Fuses and three plugs sit under the robot's deck, and the user reaches them through an opening that this piece closes.

Take the opening's centre as datum, x forward and y left. The opening is 57.6 × 83.6 mm with 6.8 mm corners, in a deck 3 mm thick. The piece must finish flush with the deck. Its underside rests level with the deck's underside, on a foam-covered ledge whose inner opening is 46 × 72 mm. Two M3 press nuts wait below at (±21, 0), on lugs that reach from the ledge into its opening. A 1 mm steel spacer in the foam over each nut stops the piece at that level when the screws are tightened.

It has to come out with one hex key and bare or gloved fingers, even when the foam sticks. It is used outdoors in splashes and carries no more than a hand's push. Build 60 a year.

Flush on a ledge level with the deck's underside fixes the thickness at the deck's own 3 mm. The hatch is a flat laser-cut plate of 5052, tumbled and powder coated.

At 56 × 82 mm with 6 mm corners it leaves an even 0.8 mm gap, enough for the coat on both edges and for a quick drop-in. It overlaps the ledge by 5 mm all round.

Two 3.4 mm holes take the screws; a two-screw hatch is quick to open in the field. A gap of 0.8 mm gives fingers nothing to grip, so a 2 mm hole takes a pull cord that fills it. The hole is at (−19, 23), only 9 mm from the rear edge, so a pull peels the plate off the foam from that edge.

The cord needs a knot under the plate, or it pulls out. In 2 mm cord the knot is about 5 mm wide, and that sets how near the edge the hole can be. At 7 mm from the rear edge the hole's middle would be 2 mm from the ledge, and the knot would catch the ledge by about 0.5 mm. At 9 mm it has 4 mm to the ledge, so the knot clears it by about 1.5 mm.

The part in OpenSCAD (millimetres):

```openscad
// Hatch.

$fn = 96;

HULL_T = 3;
M3_CLEAR = 3.4;
HATCH_L = 56;
HATCH_W = 82;
HATCH_R = 6;
HATCH_SCREW_PITCH = 42;
HATCH_PULL_AT = [-19, 23];  // the cord's knot clears the ledge
HATCH_PULL_HOLE = 2;
HATCH_SCREWS = [[-HATCH_SCREW_PITCH / 2, 0], [HATCH_SCREW_PITCH / 2, 0]];

module rounded_rectangle(l, w, r) {
    offset(r)
        square([l - 2 * r, w - 2 * r], center = true);
}

module hatch() {
    linear_extrude(HULL_T)
        difference() {
            rounded_rectangle(HATCH_L, HATCH_W, HATCH_R);
            for (at = HATCH_SCREWS)
                translate(at)
                    circle(d = M3_CLEAR);
            translate(HATCH_PULL_AT)
                circle(d = HATCH_PULL_HOLE);
        }
}

hatch();
```
